We need the rear cover of a bench generator, slid on from behind once everything inside is wired. Datum: x from the middle, y back from the front plinth, z up from the bench.

The front half ends on an arc in side view through (y 46, z 2), (67, 80) and (114, 152), 203 wide, with an inside rebate 3.15 deep behind a 1.45 lip. It has M4 inserts facing back at x ±83, y 108, z 134.

The chassis closes the underside: its floor is 193.5 wide as far back as y 174. Its rear plate ends at y 179 and has M4 nuts at x ±70, z 22 and 94. Hands must reach the plugs on it between x −50 and 50 at z 34, and air leaves through slots up to z 89.

All screws are M4 × 10 with 8 mm heads. Stay within y 190. The cover is wiped with ethanol; 1,500 a year.

The cover is one ABS moulding with 3 mm walls, open at the front and below, and drafted 0.6° so that it leaves the mould front to back.

The upper inserts lie 74 mm inside the back face, far out of reach of a 10 mm screw. So two wells, Ø9.5 at their floors, run in from the back and end in a 3 mm seat at y 111. They pass the 8 mm heads, lie along the mould's pull and need no slide. A rib ties each to the roof.

One opening, 124 × 80 and centred at z 57, bares sockets and air slots together. It leaves 5.75 mm of plastic beside each of the four Ø4.5 screw holes, which draw the back wall onto the chassis plate.

Along the front edge a tongue 3 long and 1.4 thick enters the other half's rebate with 0.15 of play, so the two line up without screws on the visible sides. The opposed drafts of the two halves meet on a straight line, but the seam bows up to 14.4 forward of it: halfway up each side the tongue thins to between 1.0 and 1.1, and the cover stands 0.3 proud of the front half.

CAD program (FreeCAD, mm):

```python
"""Shell."""

import math
import FreeCAD as App
import Part
from FreeCAD import Vector

CASE_W, CASE_D, CASE_TOP, CASE_LOW = 203, 182, 152, 2
WALL, DRAFT = 3, math.tan(math.radians(0.6))
EDGE_R = 4.5
SEAM = [(46, CASE_LOW), (67, 80), (114, CASE_TOP)]  # y, z of the arc on which the two meet
LAP = 3
LAP_T = 1.4
M4_CLEAR = 4.5
TOP_BOSS_X = 83
TOP_BOSS_Y = 108
TOP_BOSS_Z = 134
WELL_D, WELL_WALL, RIB_T = 9.5, 2.2, 1.6
HATCH_W, HATCH_H, HATCH_Z = 124, 80, 57  # opening for the sockets and the grille
REAR_SCREWS = [(x, z) for x in (-70, 70) for z in (22, 94)]


def side_planes(way, inset):
    """The drafted sides of the bezel (way -1) or the shell (way 1)."""
    lean = (SEAM[2][0] - SEAM[0][0]) / (CASE_TOP - CASE_LOW)
    return [
        App.Placement(
            Vector(side * (CASE_W / 2 - inset), *SEAM[0]),
            App.Rotation(Vector(0, 0, 1), Vector(side, way * DRAFT, -way * DRAFT * lean)),
        )
        for side in (1, -1)
    ]


def top_z(way, inset, y):
    return CASE_TOP - inset - way * DRAFT * (y - SEAM[2][0])


def low_z(way, inset, y):
    """The case is open below, so its room runs on downward."""
    return -60 if inset else CASE_LOW + way * DRAFT * (y - SEAM[0][0])


def hood(way, inset, back=CASE_D):
    """The drafted box with round upper edges."""
    points = [Vector(-CASE_W, y, low_z(way, inset, y)) for y in (0, back - inset)]
    points += [Vector(-CASE_W, y, top_z(way, inset, y)) for y in (back - inset, 0)]
    part = Part.Face(Part.makePolygon(points + points[:1])).extrude(Vector(2 * CASE_W, 0, 0))
    for plane in side_planes(way, inset):
        outside = Part.makeBox(4 * CASE_W, 4 * CASE_W, CASE_W, Vector(-2 * CASE_W, -2 * CASE_W, 0))
        outside.Placement = plane
        part = part.cut(outside)
    roof = max(part.Faces, key=lambda f: f.CenterOfMass.z)
    edges = sorted(roof.Edges, key=lambda e: e.CenterOfMass.y)[1:]
    return part.makeFillet(EDGE_R - inset, edges)


def behind_seam(shift=0):
    start, middle, end = [Vector(-CASE_W, y + shift, z) for y, z in SEAM]
    arc = Part.Arc(start, middle, end).toShape()
    corners = [(SEAM[2][0], 250), (300, 250), (300, -100), (SEAM[0][0], -100)]
    line = Part.makePolygon([end] + [Vector(-CASE_W, y + shift, z) for y, z in corners] + [start])
    return Part.Face(Part.Wire([arc] + line.Edges)).extrude(Vector(2 * CASE_W, 0, 0))


def shell_skin():
    """The shell's outside, less the wells for the two upper screws."""
    part = hood(1, 0)
    rear = max(part.Faces, key=lambda f: f.CenterOfMass.y)
    part = part.makeFillet(WALL, sorted(rear.Edges, key=lambda e: e.CenterOfMass.z)[1:])
    depth = CASE_D - TOP_BOSS_Y
    for x in (-TOP_BOSS_X, TOP_BOSS_X):
        well = Part.makeCone(
            WELL_D / 2, WELL_D / 2 + depth * DRAFT, depth,
            Vector(x, TOP_BOSS_Y + WALL, TOP_BOSS_Z), Vector(0, 1, 0),
        )
        part = part.cut(well)
    return part


def shell_room():
    room = hood(1, WALL)
    depth = CASE_D - TOP_BOSS_Y
    radius = WELL_D / 2 + WELL_WALL
    wide = (RIB_T + 1.2) / 2
    narrow = wide - (depth - 2) / math.tan(math.radians(89.45))
    for x in (-TOP_BOSS_X, TOP_BOSS_X):
        well = Part.makeCone(
            radius, radius + depth * DRAFT, depth,
            Vector(x, TOP_BOSS_Y, TOP_BOSS_Z), Vector(0, 1, 0),
        )
        points = [
            Vector(x - narrow, TOP_BOSS_Y + 2, TOP_BOSS_Z),
            Vector(x + narrow, TOP_BOSS_Y + 2, TOP_BOSS_Z),
            Vector(x + wide, CASE_D, TOP_BOSS_Z),
            Vector(x - wide, CASE_D, TOP_BOSS_Z),
        ]
        rib = Part.Face(Part.makePolygon(points + points[:1])).extrude(Vector(0, 0, CASE_TOP - TOP_BOSS_Z))
        room = room.cut(well.fuse(rib))
    return room


def make_shell():
    part = shell_skin().common(behind_seam())
    tongue = hood(-1, WALL - LAP_T).common(hood(1, 0)).common(behind_seam(-LAP).cut(behind_seam(1)))
    part = part.fuse(tongue).removeSplitter()
    part = part.cut(shell_room())

    hatch = Part.makeBox(HATCH_W, WALL, HATCH_H, Vector(-HATCH_W / 2, CASE_D - WALL, HATCH_Z - HATCH_H / 2))
    hatch = hatch.makeFillet(4, [e for e in hatch.Edges if abs(e.Length - WALL) < 1e-6])
    part = part.cut(hatch)
    for x, z in REAR_SCREWS:
        part = part.cut(Part.makeCylinder(M4_CLEAR / 2, WALL, Vector(x, CASE_D - WALL, z), Vector(0, 1, 0)))
    for x in (-TOP_BOSS_X, TOP_BOSS_X):
        part = part.cut(Part.makeCylinder(M4_CLEAR / 2, WALL, Vector(x, TOP_BOSS_Y, TOP_BOSS_Z), Vector(0, 1, 0)))
    return part.removeSplitter()


result = make_shell()
Part.show(result)
```
